- Holds a ceramic heater close under a wafer platen, and joins both to the heat shields below.
- Datum: platen axis; z = 0 is the heater's underside, level with the end of the platen's 14 mm boss.
- Above: boron nitride heater, 111 mm across. The boss takes a central M6 × 16 bolt from below.
- Below: three 9 mm spacers on a 36 mm radius, at 90°, 210° and 330°. Their M4 molybdenum screws stand 5 mm above the spacers and must not touch the heater.
- Two ceramic sleeves, 6 mm across, pass through at x = 14 and x = 49.
- A shield of 128 mm bore surrounds everything.
- Load: platen and heater, about 1.1 kg, standing on the spacers.
- Vacuum or thin nitrogen, up to about 1,200 °C.
- 10 a year.

At about 1,200 °C, close to a live heater, stainless steel has hardly any strength left and nickel alloys are near melting. Molybdenum stays stiff, and without air it doesn't burn away. The load is only 1.1 × 9.81 = 11 N, so temperature decides the material. The disc is laser-cut from plate; its three small holes are then drilled in a jig and tapped.

- **Diameter, 111 mm:** it supports the brittle heater right out to its rim.
- **Thickness, 6 mm:** the M4 screws get 5 mm of thread, and their tips stop 1 mm short of the heater. The M6 bolt keeps 16 − 6 = 10 mm in the boss.
- **Threads in the disc:** no nuts are needed between heater and shields. Disc and screws are the same metal, so they expand alike.
- **Sleeve holes, 6.2 mm:** they let the ceramic sleeves through with 0.1 mm all round. The outer one is open to the rim.

CAD program (OpenSCAD, mm):

```openscad
// Retaining disc. Here z = 0 is its own underside; the heater lies on its top, at z = 6.

$fn = 192;

CLEAR_6 = 6.6;
HEATER_D = 111;
RETAINER_T = 6;
LEG_R = 36;
COIL_IN = 14;
COIL_PITCH = 7;
COIL_TURNS = 5;
TAILS = [[COIL_IN, 0], [COIL_IN + COIL_TURNS * COIL_PITCH, 0]];
THIRDS = [30, 150, 270];

function polar(radius, angle) = [radius * cos(angle), radius * sin(angle)];

LEGS = [for (a = THIRDS) polar(LEG_R, a + 60)];
TAIL_ROOM = 6.2;

module holes(d, points = [[0, 0]]) {
    for (p = points)
        translate(p) circle(d = d);
}

linear_extrude(RETAINER_T)
    difference() {
        circle(d = HEATER_D);
        holes(CLEAR_6);
        holes(4, LEGS);
        holes(TAIL_ROOM, [TAILS[0]]);
        // Outer tail slot, open at the rim
        hull() holes(TAIL_ROOM, [TAILS[1], [HEATER_D, 0]]);
    }
```
